This joint body, 1,500 a year, holds motor and gear. From its front face, positive forwards, with angles from the first gear screw, it takes a 67 mm stator from −19 to −6 with end turns to −3.1, two stator ears 5.4 wide to radius 33.15 and to −4.1 at 96 and 276 degrees, and, inside the gear's 41.4 mm bore, a bearing 24 by 6 from 1.5 and a seal 22 by 5 from 9; the 80 mm gear flange has a 60 mm register, twelve M3 and, from 45 degrees, four M3 heads 5.5 by 3, all on 74 mm, and a 63 by 1 O-ring, while the plate at −24.5 has a 67.05 by 2 spigot, seven M2.5 on 72.5 mm from 51 degrees and a 2.5 mm dowel at radius 37, 231 degrees. It passes 38 W outwards and takes 80 N of thrust both ways.

Heat and alignment decide this part. I turn it from 6061-T6 bar, with stator seat and bearing seat in one chucking, so that they share an axis, and the gear register turned true to them from the front. It is then drilled, milled and anodised, with both seats and the register masked, as their fits leave no room for the coating.

The stator is bonded into a 67.06 mm seat. Three grooves, 3 mm wide and 3 mm deep, add about two thirds to the outside area and leave 3.5 mm of wall. The gear's M3 holes end 1 mm short of them. The rear M2.5 threads break into the first groove, after 3.5 mm of full thread.

A 28 mm boss reaches into the gear with bearing and seal. A lip stops the bearing in front and a circlip groove behind, so thrust is held both ways. The web is 3 mm thick, and a 2.4 mm gusset at its rim leaves 1.2 mm of metal under the O-ring groove. Four pockets, open at the rim, take the screw heads, and two scallops set the stator's angle.

The part in CadQuery (millimetres):

```python
"""Motor housing."""

from math import radians, tan
import cadquery as cq

BODY_D = 80
HOUSING_L = 24.5
EDGE, LEAD_IN, BREAK = 0.3, 0.5, 0.2  # chamfers: outside edges and spigots, seats, small edges
REGISTER_PLAY = 0.01
GLUE_GAP = 0.06  # on the diameter of a bonded seat
PRESS = 0.02  # off the diameter of the dowel's hole, for a press fit
COOLING_GROOVES, COOLING_W, COOLING_PITCH, COOLING_FROM, COOLING_D = 3, 3, 4, -21, 74
M3 = 3
M3_PITCH = 0.5
M25 = 2.5
M25_PITCH = 0.45
DRILL_POINT = 140
FRONT_TURN = 10
REAR_TURN = 16
FIXED_PCD, FIXED_HOLES, REGISTER_D, REGISTER_H = 74, 12, 60, 1.5
FIXED_THREAD_L, FIXED_DRILL_L = 7, 8.5
BRIM_SCREWS, BRIM_SCREW_TURN = 4, 45
NOTCH_W = 6.4
WINDOW_H = 3.5
ORING_BORE, ORING_CORD, ORING_GROOVE_W, ORING_GROOVE_H = 63, 1, 1.4, 0.75
ORING_PCD = ORING_BORE + ORING_CORD
PLATE_PCD, PLATE_SCREWS, PLATE_SCREW_TURN = 72.5, 7, 45
REAR_THREAD_L, REAR_DRILL_L = 5.8, 6.7
DOWEL_D = 2.5
DOWEL_R = 37
DOWEL_TURN = 225
DOWEL_SEAT_L = 2.3
DOWEL_DRILL_D = 2.2
DOWEL_HOLE_L = 2.8
DOWEL_SEAT_D = DOWEL_D - PRESS
FRONT_OD = 24
FRONT_W = 6
FRONT_AT = 1.5
BORE_CLIP_D = 25.2
BORE_CLIP_T = 1.2
CLIP_PLAY = 0.1
SEAL_OD, SEAL_W, SEAL_AT = 22, 5, 9  # shaft seal 12 x 22 x 5
FRONT_SEAT_D = FRONT_OD - 0.015  # N7
FRONT_BOSS_D, FRONT_LIP_D, WEB_BACK, WEB_GUSSET = 28, 20, -1.5, 2.4
BOSS_END = SEAL_AT + SEAL_W
STATOR_D = 67
STATOR_FRONT = -6
COIL_ROOM_D = 65.6
EAR_AT = 30.6
EAR_SEAT_D = 5.6
EAR_SEAT_H = 2.1
EAR_TURN = 90
STATOR_SEAT_D = STATOR_D + GLUE_GAP


def chamfered(corners):
    """Corners (diameter, z) or (diameter, z, chamfer) of a closed half section, as points (radius, z)."""
    at, points = [cq.Vector(c[0] / 2, c[1]) for c in corners], []
    for k, corner in enumerate(corners):
        if len(corner) == 2:
            points.append(at[k])
        else:
            points += [at[k] + (beside - at[k]).normalized() * corner[2] for beside in (at[k - 1], at[(k + 1) % len(at)])]
    return [(p.x, p.y) for p in points]


def turned(*corners):
    """The solid of a half section, revolved about z."""
    return cq.Workplane("XZ").polyline(chamfered(corners)).close().revolve(360, (0, 0, 0), (0, 1, 0))


def ring(inside, outside, back, front):
    """A plain ring or groove."""
    return turned((inside, back), (outside, back), (outside, front), (inside, front))


def notch(pcd, width, rim, depth):
    """A round-ended pocket that runs from a bolt circle out through the rim, with a chamfered mouth; it goes down from z = 0."""
    x, y = mouth_of(rim, width), width / 2
    return (
        cq.Workplane("XY")
        .moveTo(pcd / 2, -y)
        .lineTo(x, -y)
        .lineTo(x + 1, -y - 1)
        .lineTo(x + 1, y + 1)
        .lineTo(x, y)
        .lineTo(pcd / 2, y)
        .threePointArc((pcd / 2 - y, 0), (pcd / 2, -y))
        .close()
        .extrude(-depth)
    )


def mouth_of(rim, width):
    """How far from the axis the chamfer at such a pocket's mouth begins."""
    return (rim ** 2 - width ** 2) ** 0.5 / 2 - EDGE


REAR_SKEW = REAR_TURN - FRONT_TURN


def on_circle(r, count, first, z):
    """Places evenly spaced round the axis."""
    return cq.Workplane("XY", origin=(0, 0, z)).polarArray(r, first, 360, count, rotate=False)


def point_of(d):
    """How far a drill's point runs on beyond its full diameter."""
    return d / 2 / tan(radians(DRILL_POINT / 2))


def tapped(d, pitch, thread_l, drill_l):
    """A blind tapped hole that goes down from z = 0: thread, then tap drill."""
    core = d - pitch
    return turned((0, 0), (d, 0), (d, -thread_l), (core, -thread_l), (core, -drill_l), (0, -drill_l - point_of(core)))


housing = turned(
    (STATOR_SEAT_D, -HOUSING_L, LEAD_IN), (BODY_D, -HOUSING_L, BREAK), (BODY_D, 0, EDGE),
    (REGISTER_D - REGISTER_PLAY, 0), (REGISTER_D - REGISTER_PLAY, REGISTER_H, EDGE),
    (FRONT_BOSS_D, REGISTER_H), (FRONT_BOSS_D, BOSS_END, LEAD_IN),
    (SEAL_OD, BOSS_END, LEAD_IN), (SEAL_OD, SEAL_AT), (FRONT_LIP_D, SEAL_AT),
    (FRONT_LIP_D, FRONT_AT + FRONT_W), (FRONT_SEAT_D, FRONT_AT + FRONT_W), (FRONT_SEAT_D, WEB_BACK, EDGE),
    (COIL_ROOM_D, WEB_BACK, WEB_GUSSET), (COIL_ROOM_D, STATOR_FRONT), (STATOR_SEAT_D, STATOR_FRONT))

# cooling grooves with broken edges
for k in range(COOLING_GROOVES):
    back = COOLING_FROM + k * COOLING_PITCH
    front = back + COOLING_W
    housing = housing.cut(turned(
        (COOLING_D, back), (BODY_D - 2 * BREAK, back), (BODY_D, back - BREAK),
        (BODY_D, front + BREAK), (BODY_D - 2 * BREAK, front), (COOLING_D, front)))

# circlip groove and O-ring groove
housing = housing.cut(ring(FRONT_LIP_D, BORE_CLIP_D, FRONT_AT - BORE_CLIP_T - CLIP_PLAY, FRONT_AT))
housing = housing.cut(ring(ORING_PCD - ORING_GROOVE_W, ORING_PCD + ORING_GROOVE_W, -ORING_GROOVE_H, 0))

# side windows: they take the heads of the brim screws, which clock the gear unit
window = notch(FIXED_PCD, NOTCH_W, BODY_D, WINDOW_H)
for k in range(BRIM_SCREWS):
    housing = housing.cut(window.rotate((0, 0, 0), (0, 0, 1), BRIM_SCREW_TURN + k * 360 / BRIM_SCREWS))

fixed_hole = tapped(M3, M3_PITCH, FIXED_THREAD_L, FIXED_DRILL_L).val()
housing = housing.cut(
    on_circle(FIXED_PCD / 2, FIXED_HOLES, 0, 0)
    .eachpoint(lambda loc: fixed_hole.moved(loc), useLocalCoordinates=True)
)

# the rear threads break through the floor of the first groove
rear_hole = tapped(M25, M25_PITCH, REAR_THREAD_L, REAR_DRILL_L).rotate((0, 0, 0), (1, 0, 0), 180).val()
housing = housing.cut(
    on_circle(PLATE_PCD / 2, PLATE_SCREWS, PLATE_SCREW_TURN + REAR_SKEW, -HOUSING_L)
    .eachpoint(lambda loc: rear_hole.moved(loc), useLocalCoordinates=True)
)

for d, depth in ((DOWEL_SEAT_D, DOWEL_SEAT_L), (DOWEL_DRILL_D, DOWEL_HOLE_L)):
    housing = housing.cut(on_circle(DOWEL_R, 1, DOWEL_TURN + REAR_SKEW, -HOUSING_L).circle(d / 2).extrude(depth))

# the insulator's ears drop into two scallops in the stator's shoulder
housing = housing.cut(
    on_circle(EAR_AT, 2, EAR_TURN + REAR_SKEW, STATOR_FRONT).circle(EAR_SEAT_D / 2).extrude(EAR_SEAT_H)
)

result = housing
```
